This is the face to which a robot's user bolts the gripper.

Tool side, to ISO 9409-1-31.5-4-M5: pilot 40 mm outside, recess 20 mm, four M5 threads on a 31.5 mm circle at 45°, one 5 mm dowel hole on that circle at 0°. The tool face must lie 8.5 mm ahead of the gear's output face.

Gear side: the output is 42 mm across, with a centre recess 16 mm wide and 4 mm deep, eight M3 threads on a 36 mm circle, the first at 22.5°, and a radial slot for a 3 mm dowel at 180°, radius 16 mm. The gear can't take press forces. Its fixed case lies 2 mm behind the output face and has a 3 mm gauge hole at 270°, radius 23.5 mm; the flange must show its zero position there.

The load is 10 kg, centred 100 mm ahead of the tool face, with 23 N m of peak twist. Grippers are changed often, in coolant mist. 1,200 a year.

Bare metal that is bolted and wiped for years shouldn't depend on paint, so the flange is 303 stainless, turned and passivated. Rim, recess and tool face come from one chucking and so run true to each other.

Behind, a 15.96 mm spigot, 3 mm long, centres it on the gear. Eight M3 screws hold it. The payload's moment there is 98 × 0.1085 = 10.6 N m, or about 4 × 10.6 / (8 × 0.036) = 150 N on the most loaded screw.

The screws' 36 mm circle lies close to the 40 mm pilot, so their 6 mm counterbores cut through its edge. A 46 mm collar, 4 mm thick, stays whole beneath the heads, which end 1.5 mm below the tool face.

The 3 mm dowel hole is reamed in the flange, so the pin is pressed in here and only slides into the gear's slot. A 3 mm groove in the collar's edge lines up with the gauge hole at zero.

The model, in CadQuery:

```python
"""Tool flange."""

import math
import cadquery as cq


def polar(radius, angle):
    return radius * math.cos(math.radians(angle)), radius * math.sin(math.radians(angle))


def bolt_circle(d, count):
    """Evenly spaced holes that straddle the centre line."""
    return [polar(d / 2, (k + 0.5) * 360 / count) for k in range(count)]


FLANGE_X = 80
LEAD = 0.5  # lead-in chamfer
PLAY = 0.04  # off the diameter of a pilot, and across a dowel's slot
CLEAR = {3: 3.4, 4: 4.5, 5: 5.5, 6: 6.6, 8: 9, 10: 11}
A6_OUT_FACE = 26.5
A6_OUT_SPOTS, A6_OUT_SCREW = bolt_circle(36, 8), 3
A6_OUT_PIN_D, A6_OUT_PIN_AT = 3, (-16, 0)

TOOL_THREAD_D = 5
DOWEL_D = 5
NOSE_X = 45
FLANGE_D, FLANGE_CIRCLE, FLANGE_RECESS, FLANGE_RECESS_DEPTH, FLANGE_SPIGOT = 40, 31.5, 20, 5, 16
FLANGE_T = FLANGE_X - NOSE_X - A6_OUT_FACE
FLANGE_COLLAR, FLANGE_COLLAR_T = 46, 4
FLANGE_FACE = cq.Workplane("XY", origin=(0, 0, FLANGE_T))
A6_MARK_AT, A6_MARK_D = (0, -FLANGE_COLLAR / 2 - 0.5), 3  # at the zero of A6 a gauge pin in the collar's groove drops into the gear's case

# corners (diameter, height)
FLANGE_OUTSIDE = [(FLANGE_SPIGOT - PLAY - 2 * LEAD, -3), (FLANGE_SPIGOT - PLAY, LEAD - 3), (FLANGE_SPIGOT - PLAY, 0),
                  (FLANGE_COLLAR, 0), (FLANGE_COLLAR, FLANGE_COLLAR_T), (FLANGE_D, FLANGE_COLLAR_T), (FLANGE_D, FLANGE_T - LEAD), (FLANGE_D - 2 * LEAD, FLANGE_T)]
FLANGE_INSIDE = [(FLANGE_RECESS + 2 * LEAD, FLANGE_T), (FLANGE_RECESS, FLANGE_T - LEAD), (FLANGE_RECESS, FLANGE_T - FLANGE_RECESS_DEPTH), (0, FLANGE_T - FLANGE_RECESS_DEPTH)]

result = (
    cq.Workplane("XZ")
    .polyline([(d / 2, h) for d, h in [(0, -3), *FLANGE_OUTSIDE, *FLANGE_INSIDE]])
    .close()
    .revolve(360, (0, 0, 0), (0, 1, 0))
    .copyWorkplane(FLANGE_FACE)
    # tool threads
    .pushPoints(bolt_circle(FLANGE_CIRCLE, 4))
    .hole(TOOL_THREAD_D)
    # tool dowel hole
    .pushPoints([(FLANGE_CIRCLE / 2, 0)])
    .hole(DOWEL_D)
    # dowel hole
    .pushPoints([A6_OUT_PIN_AT])
    .hole(A6_OUT_PIN_D)
    # screw holes and counterbores
    .pushPoints(A6_OUT_SPOTS)
    .cboreHole(CLEAR[A6_OUT_SCREW], 6, FLANGE_T - FLANGE_COLLAR_T)
    # gauge pin's groove
    .pushPoints([A6_MARK_AT])
    .hole(A6_MARK_D)
)
```
